A child pauses a floor robot by pressing this cap, often at its edge and not always gently. Measure heights from the circuit board under it, on the switch's axis.

- Switch: body 6 mm square, 9 mm over its terminals. Its key is 3.5 mm across with its top at 4.3 mm, travels 0.25 mm and needs 1.6 N.
- Cover over the board: underside at 5.5 mm, top at 7.7 mm, with a 15.4 mm hole on the axis.
- Two pins, 1.4 mm across at their tips, hang 2.2 mm from the cover's underside, 8.8 mm to the left and right of the axis.
- The cap goes in from below and must not come out upward or turn.
- It must work wherever it is pressed, and survive a push of 110 N.
- It carries the pause sign, which must not wear off.
- 50,000 a year.

Pressing at the edge is the hard case, because the cap tilts. I give it a 17 mm flange with 0.3 mm of play under the cover, and a skirt that ends 0.9 mm above the board. Pressed at one edge, the cap pivots on the far side of its flange, and its centre has dropped about 0.34 mm before the skirt lands. The switch needs 0.25 mm, so it closes with about 0.09 mm to spare.

The cap is moulded in ABS. It stands 2.5 mm above the cover, and a 2.6 mm plunger under its roof rests on the key, so the switch itself returns it. Two notches in the flange take the pins.

The two bars and a ring are sunk 0.3 mm into the top, so there is no print to wear off. A 110 N push passes through the roof into the plunger. The roof is 1.6 mm thick, but only 1.3 mm under the bars, and these cross the plunger's edge, where it bends most; that is to be tested.

The part in CadQuery (millimetres):

```python
"""Pause button."""

import math
import cadquery as cq

WALL = 2.2
THIN_WALL = 1.6
DRAFT = 1  # upright walls lean to leave the mould
LOW_DRAFT = 0.75  # on the tall walls
PLAY = 0.2
INSIDE_R = 0.5
END_PLAY = 0.3
PANEL_TOP = 75.2
BUTTON_D, BUTTON_TOP = 15, 77.7
BUTTON_RING_D, BUTTON_LINE, BUTTON_MARK = 12, 0.5, 0.3
PAUSE_LONG, PAUSE_WIDE, PAUSE_APART = 5.6, 0.9, 2.9
BUTTON_FLANGE_D, BUTTON_FLANGE_T, BUTTON_WALL = 17, 1, 1.3
PLUNGER_D = 2.6
SKIRT_GAP = 0.9  # over the board, so that a cap pressed at its edge still works its switch
PAUSE_KEYS = (0, 180)
KEY_D = 1.4
DISPLAY_TOP = 67.5
TACT_H = 4.3


def lean(height, angle=DRAFT):
    """How far a drafted wall leans over that height."""
    return abs(height) * math.tan(math.radians(angle))


def polar(radius, angle):
    return radius * math.cos(math.radians(angle)), radius * math.sin(math.radians(angle))


PANEL_FOOT = PANEL_TOP - WALL
BUTTON_Z = PANEL_FOOT - END_PLAY


def boss(d, root, tip, angle=DRAFT):
    """A drafted round, d across at its tip."""
    return (
        cq.Workplane("XZ")
        .polyline([(0, root), (d / 2 + lean(tip - root, angle), root), (d / 2, tip), (0, tip)])
        .close()
        .revolve(360, (0, 0), (0, 1))
    )


def room(d, mouth, floor, angle=DRAFT):
    """A drafted pocket, d across at its mouth, with a round corner at its floor."""
    core = boss(d - 2 * lean(floor - mouth, angle), mouth, floor, angle)
    return core.faces(">Z").edges().fillet(INSIDE_R)


# A cap that rests on its switch's key, with its flange's top on z = 0
top, skirt = BUTTON_TOP - BUTTON_Z, DISPLAY_TOP + SKIRT_GAP - BUTTON_Z

cap = boss(BUTTON_D - 2 * lean(top), 0, top).faces(">Z").edges().fillet(0.5)

ring = (
    cq.Workplane("XY", origin=(0, 0, top))
    .circle((BUTTON_RING_D + BUTTON_LINE) / 2)
    .circle((BUTTON_RING_D - BUTTON_LINE) / 2)
    .extrude(-BUTTON_MARK)
)
bars = (
    cq.Workplane("XY", origin=(0, 0, top))
    .rarray(PAUSE_APART, 1, 2, 1)
    .slot2D(PAUSE_LONG, PAUSE_WIDE, 90)
    .extrude(-BUTTON_MARK)
)
cap = cap.cut(ring).cut(bars)

# under the panel
keys = (
    cq.Workplane("XY")
    .pushPoints([polar(BUTTON_FLANGE_D / 2 + 0.3, angle) for angle in PAUSE_KEYS])
    .circle(KEY_D / 2 + PLAY)
    .extrude(-BUTTON_FLANGE_T)
)
result = (
    cap.union(boss(BUTTON_FLANGE_D, 0, -BUTTON_FLANGE_T))
    .union(boss(BUTTON_D - PLAY, -BUTTON_FLANGE_T, skirt))
    .cut(room(BUTTON_D - 2 * BUTTON_WALL, skirt, top - THIN_WALL, LOW_DRAFT))
    .union(boss(PLUNGER_D, top - THIN_WALL, DISPLAY_TOP + TACT_H - BUTTON_Z))
    .cut(keys)
)
```
